This drum plays the tune in a clockwork musical movement by lifting and releasing the teeth of a steel comb. Distances are along the drum's axis, from the winding arbor.

- Comb: 18 teeth, each 0.5 mm wide, at 0.9 mm pitch, the first at 16.4 mm. Their tips rest 6.8 mm from the drum's axis and should be lifted about 0.5 mm, with up to 0.3 N each.
- Score: 48 equal beats a turn, 36 of them with one note.
- Lower end: a gear with its face at 15 mm and a spigot 10.69 mm across, 2.8 mm long, with one 1.55 mm slot. It must not slip.
- Upper end: a spindle with an M3 thread from 27.2 to 31.7 mm, then a shoulder and a 5.44 mm journal.
- A fixed bearing post begins at 33.4 mm.
- 50,000 a year, as cheaply as possible.

Setting 36 pins singly would mean 1.8 million a year, so I die-cast drum and pins in one piece of zinc.

The drum is 13 mm across with a 1.2 mm wall. Its pins stand 0.45 mm high and reach a radius of 6.95 mm, 0.15 mm past the resting tips. As the teeth lie nearly along a radius, that lifts them about 0.5 mm.

Four slides form the outside. Pins lie up to 41 degrees off a slide's pull, so each is a cone with sides at 44 degrees and comes free. It is 0.24 mm wide at its tip, and at the height of the comb's tips it is narrow enough to miss the next tooth.

The 10.6 mm bore grips the gear's spigot, and a 1.4 mm rib enters its slot. At the other end a hub is drilled and tapped M3 after casting, with a recess that centres the spindle's shoulder. A small raised ring there takes any rub against the post.

CAD program (CadQuery, mm):

```python
"""Drum. The pins are cones, so that four slides free them."""

import math
import cadquery as cq

AXIS = 11.5
DRAFT = 1
WALL = 1.2
DRUM_X = (15, 32.7)
SPINDLE_D = 5.5
DRUM_D, DRUM_BORE, PIN_H, PLUCK = 13, 10.6, 0.45, 0.15
HUB_L, THRUST_RING, SPINDLE_THREAD, SPINDLE_SHOULDER = 6, 0.3, 3, DRUM_X[1] - 1
COMB_Z = 13.2
TOOTH_X = 16.4
TOOTH_PITCH = 0.9
TOOTH_L = 17
TOOTH_STEP = 0.5
NOTES = [784 * 2 ** (n / 12) for n in (-1, -1, 0, 0, 2, 4, 7, 7, 9, 9, 16, 16, 17, 17, 19, 19, 21, 21)]  # Hz; repeated notes have two teeth
WALTZ = [(2, 5, 6), (7, None, 14), (15, None, 10), (11, None, 3), (2, 5, 6), (7, None, 14), (15, None, 12), (13, None, 1),
         (0, 4, 8), (9, None, 16), (17, None, 12), (13, None, 1), (0, 4, 8), (9, None, 16), (17, None, 10), (11, None, 3)]  # the tooth on each beat
TIP_Y = -math.sqrt((DRUM_D / 2 + PIN_H - PLUCK) ** 2 - (COMB_Z - AXIS) ** 2)
TEETH = [(TOOTH_X + k * TOOTH_PITCH, TIP_Y - TOOTH_L + k * TOOTH_STEP) for k in range(len(NOTES))]  # their roots, on one slanted line


def turned(*points):
    """A solid of revolution about z from its (radius, z) outline."""
    return cq.Workplane("XZ").polyline(points).close().revolve(360, (0, 0), (0, 1))


SPIGOT_L = 3
DRUM_KEY = (1.6, 1.4)
machined = True

(bottom, top), bore, beats = DRUM_X, DRUM_BORE / 2, [tooth for bar in WALTZ for tooth in bar]
part = turned((bore, bottom), (DRUM_D / 2, bottom), (DRUM_D / 2, top), (3.7, top), (3.6, top + THRUST_RING), (SPINDLE_D / 2, top + THRUST_RING),
              (SPINDLE_D / 2, SPINDLE_SHOULDER), (0, SPINDLE_SHOULDER), (0, top - HUB_L), (2.6, top - HUB_L), (2.8, top - 2), (bore - 0.4, top - 2), (bore, bottom + SPIGOT_L))

key_l = top - bottom - WALL / 2
spread = 2 * key_l * math.tan(math.radians(DRAFT))
key = (
    cq.Workplane("XY", origin=(bore, 0, bottom))
    .rect(*DRUM_KEY)
    .workplane(offset=key_l)
    .rect(DRUM_KEY[0] + spread, DRUM_KEY[1] + spread)
    .loft(ruled=True)
)
part = part.union(key)

pins = [
    cq.Solid.makeCone(PIN_H + 0.16, 0.12, PIN_H + 0.05, pnt=cq.Vector(DRUM_D / 2 - 0.05, 0, TEETH[tooth][0]), dir=cq.Vector(1, 0, 0))
    .rotate(cq.Vector(0, 0, 0), cq.Vector(0, 0, 1), (k + 0.5) * 360 / len(beats))
    for k, tooth in enumerate(beats) if tooth is not None
]
part = part.union(cq.Workplane("XY").newObject(pins))

if machined:
    part = part.cut(cq.Workplane("XY", origin=(0, 0, bottom)).circle(SPINDLE_THREAD / 2).extrude(top - bottom))

result = part
```
